- Job: screws a solvent bottle shut by hand, pulling a captive insert down on the glass while that insert stands still.
- Bottle: GL45 neck to DIN 168-1, 4 mm pitch, 44.7 mm over the thread. Its shoulder starts 24 mm below the rim.
- Insert, with heights above the rim when closed: 42 mm flange up to 4.5 mm; 37.2 mm neck from 4.5 to 7.2 mm; then a PTFE head, 38.4 mm across at its underside and 37.2 mm at its top. It is pushed in from below, once, and must then turn freely and stay in.
- Load: 1.5 N m of closing torque, about 170 N of clamp.
- Environment: 4 to 121 °C, steam, alcohol wipes.
- Room: 60 mm across.
- Quantity: 10,000 a year.

PP takes steam and alcohol, and it stretches enough for the snap. The opening is 37.6 mm, which leaves 0.2 mm of play round the neck and 0.4 mm a side under the head. Passing the head costs at most 0.8 / 37.6 = 2.1% stretch, and a 0.5 mm chamfer leads it in. The shoulder is 2.4 mm thick, so 0.3 mm of the neck's length stays free.

The part is injection moulded. Stripping the thread off a plain core would stretch its 42.6 mm crests by 2.7 mm, over 6%, so the core unscrews. The thread's 45.3 mm bore therefore runs right up to the ceiling, and 12 notches inside the skirt's edge hold the part meanwhile.

At 26.5 mm high, the skirt ends 19.6 mm below the rim, 4.4 mm clear of the bottle's shoulder. Forty-five shallow flutes give grip; at 51 mm across, 1.5 N m takes about 29 N on each side. They lean with the 2° wall and run out at the top, so the cavity pulls straight off. The foot band is 54 mm across and cored from below.

The model, in CadQuery:

```python
"""Collar; its origin is the middle of the skirt's edge, 19.6 mm below the bottle's rim when closed, and Z points up."""

from math import cos, radians, sin, tan
import cadquery as cq

COLLAR_H, DRAFT, EDGE_R = 26.5, 1, 0.4
BAND_D, BAND_H = 54, 6.5
GRIP_D, GRIP_FROM, GRIP_TO, GRIP_TAPER = 51.2, 9, 25.8, 2
CROWN_D, CROWN_STEP = 46.4, 0.2
FLUTES, FLUTE_R, FLUTE_DEPTH, FLUTE_FROM = 45, 2, 0.5, 10.4
GL45_D = 45.3
GL45_FROM = 5.5
MOUTH_D, MOUTH_H = 48.6, 4  # cores out the band and leads the bottle in
DOGS, DOG_R, DOG_H = 12, 1.3, 2  # notches inside the skirt's edge hold it while the core unscrews
SHOULDER_T, SHOULDER_R = 2.4, 1
OPENING_D, OPENING_LEAD = 37.6, 0.5
CEILING_Z = COLLAR_H - SHOULDER_T


def slope(height, angle):
    return height * tan(radians(angle))


def corner(x, y):
    return cq.selectors.NearestToPointSelector((x, y, 0))


band_top_r = BAND_D / 2 - slope(BAND_H, DRAFT)
grip_top_r = GRIP_D / 2 - slope(GRIP_TO - GRIP_FROM, GRIP_TAPER)
flute = (
    cq.Workplane("XZ")
    .moveTo(0, -FLUTE_R)
    .threePointArc((FLUTE_R * cos(radians(45)), -FLUTE_R * sin(radians(45))), (FLUTE_R, 0))
    .lineTo(FLUTE_R, COLLAR_H)
    .lineTo(0, COLLAR_H)
    .close()
    .revolve(360, (0, 0, 0), (0, 1, 0))
    .rotate((0, 0, 0), (0, 1, 0), -GRIP_TAPER)
)
section = (
    cq.Sketch()
    .polygon([
        (MOUTH_D / 2, 0), (BAND_D / 2, 0), (band_top_r, BAND_H), (GRIP_D / 2, GRIP_FROM), (grip_top_r, GRIP_TO),
        (CROWN_D / 2 + CROWN_STEP, COLLAR_H - CROWN_STEP), (CROWN_D / 2, COLLAR_H), (OPENING_D / 2, COLLAR_H),
        (OPENING_D / 2, CEILING_Z + OPENING_LEAD), (OPENING_D / 2 + OPENING_LEAD, CEILING_Z), (GL45_D / 2, CEILING_Z),
        (GL45_D / 2, GL45_FROM), (MOUTH_D / 2 - slope(MOUTH_H, DRAFT), MOUTH_H), (MOUTH_D / 2, 0),
    ])
    .vertices(corner(GL45_D / 2, CEILING_Z))
    .fillet(SHOULDER_R)
    .reset()
    .vertices(corner(band_top_r, BAND_H) + corner(grip_top_r, GRIP_TO))
    .fillet(EDGE_R)
    .reset()
)
collar = cq.Workplane("XZ").placeSketch(section).revolve(360, (0, 0, 0), (0, 1, 0))

# Hollow flutes with round ends lean with the wall and run out through the top
flutes = (
    cq.Workplane("XY", origin=(0, 0, FLUTE_FROM))
    .polarArray(GRIP_D / 2 + FLUTE_R - FLUTE_DEPTH, -90, 360, FLUTES)
    .eachpoint(lambda loc: flute.val().moved(loc), useLocalCoordinates=True)
)
collar = collar.cut(flutes)

# Notches for the mould's dogs
dogs = (
    cq.Workplane("XY")
    .polarArray(MOUTH_D / 2, 180 / DOGS, 360, DOGS)
    .circle(DOG_R)
    .extrude(DOG_H, taper=DRAFT)
)
collar = collar.cut(dogs)

result = collar
```
